- One of four points that hang a spray tank on a drone's legs. It must adjust along the leg and let the tank come off.
- Leg: 18 mm aluminium tube, which mustn't be drilled here. Datum: a point on its axis.
- Tank bracket: a 3 mm flat web, parallel to the leg, whose face lies 7 mm to one side of the axis. It has two 4.5 mm holes, 21 mm from the axis toward the tank and 8 mm either way along the leg. Its edge beside the leg lies 13.5 mm from the axis.
- Load: about 510 N downward in the hardest landing; the leg leans 19°.
- The tank leaves 30 mm of room, measured from the leg's axis.
- Chemical mist and washing.
- Yearly need: 240.

With no hole allowed in the leg, the tank has to hang by friction, so this is a slit collar. The screws that close it also hold the bracket, which saves a second set. It is milled from 6061 and anodised.

The collar is 27 mm across and 32 mm long, bored 18.1 mm. Two ears, 14 mm wide together with a 2 mm slit between them, reach 27 mm toward the tank and stay inside the 30 mm of room. One ear has clear holes, the other M4 threads 6 mm long, so no loose nuts are needed.

Along the leg the load is 510 × cos 19° = 482 N. Two M4 screws at a modest 2 kN each, with friction of 0.15 on both halves, hold at least 2 × 0.15 × 4,000 = 1,200 N. Fillets of 3 mm carry the ears into the ring. They end 13.1 mm from the axis, clear of the web's edge at 13.5 mm. Larger ones would be gentler on the ears' roots, but at 6.5 mm they would end at 14.8 mm: the web's edge would ride 0.12 mm up on one, and the web wouldn't lie flat on its ear.

The part in build123d (millimetres):

```python
"""Tank clamp. A slit collar; its ears point to the tank, and the one at +X is tapped."""

from build123d import *

CLEAR = {3: 3.4, 4: 4.5, 5: 5.5, 6: 6.6}
LEG_FIT = 18.1
CLAMP_L = 32
CLAMP_D = 27
CLAMP_EAR = 14
CLAMP_REACH = 27
CLAMP_SLIT = 2
CLAMP_SCREW = 21
CLAMP_SPACING = 16
UP = (Align.CENTER, Align.CENTER, Align.MIN)


def rod(at, way, d, length, mode=Mode.ADD):
    """Adds a cylinder to the part in hand."""
    with Locations(Plane(at, z_dir=way)):
        Cylinder(d / 2, length, align=UP, mode=mode)


def drill(at, way, d, depth):
    rod(at, way, d, depth, Mode.SUBTRACT)


CLAMP_HOLES = [(-CLAMP_SCREW, side * CLAMP_SPACING / 2) for side in (1, -1)]


def clamp_outline():
    with BuildSketch() as outline:
        Circle(CLAMP_D / 2)
        RectangleRounded(CLAMP_EAR, CLAMP_REACH, 1, align=(Align.CENTER, Align.MAX))
        fillet([v for v in outline.vertices() if abs(abs(v.X) - CLAMP_EAR / 2) < 0.01 and v.Y > -CLAMP_D / 2], 3)  # they end short of the bracket's edge
    return outline.face()


with BuildPart() as part:
    extrude(clamp_outline(), CLAMP_L / 2, both=True)
    Hole(LEG_FIT / 2)
    Box(CLAMP_SLIT, CLAMP_REACH, CLAMP_L, align=(Align.CENTER, Align.MAX, Align.CENTER), mode=Mode.SUBTRACT)
    for y, z in CLAMP_HOLES:
        drill((0, y, z), (1, 0, 0), 4, CLAMP_EAR)
        drill((0, y, z), (-1, 0, 0), CLEAR[4], CLAMP_EAR)

result = part.part
```
